- 144 of these, stacked 72 mm long, form the core that carries a servo motor's magnets and their flux: 2.88 million a year.
- Shaft: 18.04 mm where the core sits.
- Magnets: three rows of six, each row 24 mm of the core. Each magnet is 13.5 wide with a flat back 15 from the axis, and its curved face lies at radius 18.2. It is glued on, and has to be placed sideways while the glue sets.
- Each row stands 6.67° further round than the one before, without measuring at assembly.
- Load: 6.5 N m peak into the shaft, 6000 rpm.
- The outside must run true to the shaft; the gap outside the bound magnets is 0.5 mm.

Nearly three million a year calls for stamping, in 0.5 mm electrical steel. Bore, holes and outline come from one compound die, so they run true to each other.

The outline has six flats, 30 across. Ribs 0.9 high leave 13.7 between them and place a 13.5 magnet with 0.2 of play. They end well below the magnets' faces.

The 18 mm bore is 0.04 tight on the shaft. Peak torque is only 6.5 / 0.009 = 720 N at that radius, which the shrink fit carries many times over. Hoop stress at the bore is about 300 MPa, and the fit presses across it with about 150. Together they count as √(300² + 150² + 300 × 150) = 400 MPa, past this steel's yield of roughly 300, so a thin ring round the bore gives a little. The pressure still stays above 100 MPa, which at a friction of 0.1 grips with 40 kN over the core's 72 mm. The fit holds, but I go no tighter.

Six 2 mm holes on a 25 circle set the rows. Each row uses another opposite pair on the same two stacking pins, turned 66.67°: one pole plus the skew. Turned by the skew alone, the holes would lie 1.5 mm apart and run into each other.

CAD program (build123d, mm):

```python
"""Rotor sheet. Each row of the core is turned a pole and the skew further, which brings another pair of holes onto the stacking pins."""

import math
from build123d import *

SHEET = 0.5
POLES = 6
MAGNET_ROWS = 3
COGS = 18
CORE_FLATS = 30
CORE_BORE = 18
CORE_RIB_H = 0.9
CORE_R = 0.25
MAGNET_PLAY = 0.2
CLOCK_CIRCLE, CLOCK_D = 25, 2
MAGNET_W = 13.5
SKEW = 360 / COGS / MAGNET_ROWS
ROW_TURN = 360 / POLES + SKEW


def turned(point, degrees):
    a = math.radians(degrees)
    return (point[0] * math.cos(a) - point[1] * math.sin(a), point[0] * math.sin(a) + point[1] * math.cos(a))


CLOCK_HOLES = [turned((CLOCK_CIRCLE / 2, 0), row * ROW_TURN + half) for row in (-1, 0, 1) for half in (0, 180)]


def rotor_corners():
    """Six flats for the magnets, between ribs that place them."""
    x, y = CORE_FLATS / 2, (MAGNET_W + MAGNET_PLAY) / 2
    return [turned(p, k * 360 / POLES) for k in range(POLES) for p in ((x + CORE_RIB_H, -y), (x, -y), (x, y), (x + CORE_RIB_H, y))]


with BuildPart() as sheet:
    with BuildSketch() as face:
        Polygon(*rotor_corners(), align=None)
        fillet(face.vertices(), CORE_R)
        Circle(CORE_BORE / 2, mode=Mode.SUBTRACT)
        with Locations(*CLOCK_HOLES):
            Circle(CLOCK_D / 2, mode=Mode.SUBTRACT)
    extrude(amount=SHEET)

result = sheet.part
```
